The heating element of a 300 °C wafer plate has to be flat, because it is cemented between two mica sheets 154 mm square. It runs on 220 V. The unit may take 1 kW in all; aim at 780 W cold, which is 220² / 780 = 62 ohm.

The wafer must be even within ±1 K, and the plate loses extra heat along all four rims. Stay at or below about 7 W/cm² on the tracks, or the foil passes 450 °C.

From the plate's centre, keep clear of:

- 5.5 mm holes at (±50, ±50), (±50, ±17) and (±17, ±50);
- 11 mm holes at (0, 0), (−16, 0) and (0, −16);
- the edge of the mica.

Leave at least 3 mm from each. Nickel leads are welded on at (16, 8) and (16, −8), over ceramic bushes 11 mm across. The plate carries all mechanical load. Plan for 300 a year, without etching masks or dies.

Four cold rims call for a pattern that follows all four, so the track runs in ten square loops. Five lie inside the ring of screws at 4 mm pitch and five outside at 3.5 mm. The outer five hold 65% of the loop length and give the rims that share of the heat.

Nichrome stands 450 °C. The track is 2.7 mm wide and 0.025 mm thick. Taking off a little for the corners, it counts as 3.84 m: 1.09e-6 × 3.84 / (2.7e-3 × 25e-6) = 62 ohm. Foil of 0.05 mm would halve that and draw 1,560 W. Over 106 cm² of track, 750 W hot makes 7 W/cm².

A lane 12.3 mm wide between the two sets keeps the track 3.4 mm from the screw holes. The halves mirror each other and join in the outermost loop, so both ends finish near the centre in 11 mm square pads for the welds. The laser cuts it on a carrier film, since so thin a track cannot be handled loose.

The part in FreeCAD (millimetres):

```python
"""Heater foil. One track from pad to pad, in mirrored half squares; those outside the lane give the four rims two thirds of the heat."""

import FreeCAD as App
import Part
from FreeCAD import Vector

FOIL_T = 0.025
TRACK_W, TRACK_PITCH, RIM_PITCH, TRACK_TURN = 2.7, 4, 3.5, 3
LANE = 50
LANE_W = 15
CLUSTER = 16
LOOPS = sorted(LANE + side * (LANE_W / 2 + k * pitch) for side, pitch in ((-1, TRACK_PITCH), (1, RIM_PITCH)) for k in range(5))
TERMINALS = [(CLUSTER, CLUSTER / 2), (CLUSTER, -CLUSTER / 2)]
TERMINAL_PAD = 11

way = [TERMINALS[0]]
for k, r in enumerate(LOOPS):
    x = r * (-1) ** k
    way += [(x, way[-1][1]), (x, r), (-x, r), (-x, TRACK_TURN if r < LOOPS[-1] else 0)]

x, y = TERMINALS[0]
pad = Part.makeBox(TERMINAL_PAD, TERMINAL_PAD, FOIL_T, Vector(x - TERMINAL_PAD / 2, y - TERMINAL_PAD / 2, 0))
tracks = []
for (x0, y0), (x1, y1) in zip(way, way[1:]):
    corner = Vector(min(x0, x1) - TRACK_W / 2, min(y0, y1) - TRACK_W / 2, 0)
    tracks.append(Part.makeBox(abs(x1 - x0) + TRACK_W, abs(y1 - y0) + TRACK_W, FOIL_T, corner))
half = pad.multiFuse(tracks).removeSplitter()
foil = half.fuse(half.mirror(Vector(0, 0, 0), Vector(0, 1, 0))).removeSplitter()

result = foil
Part.show(result)
```
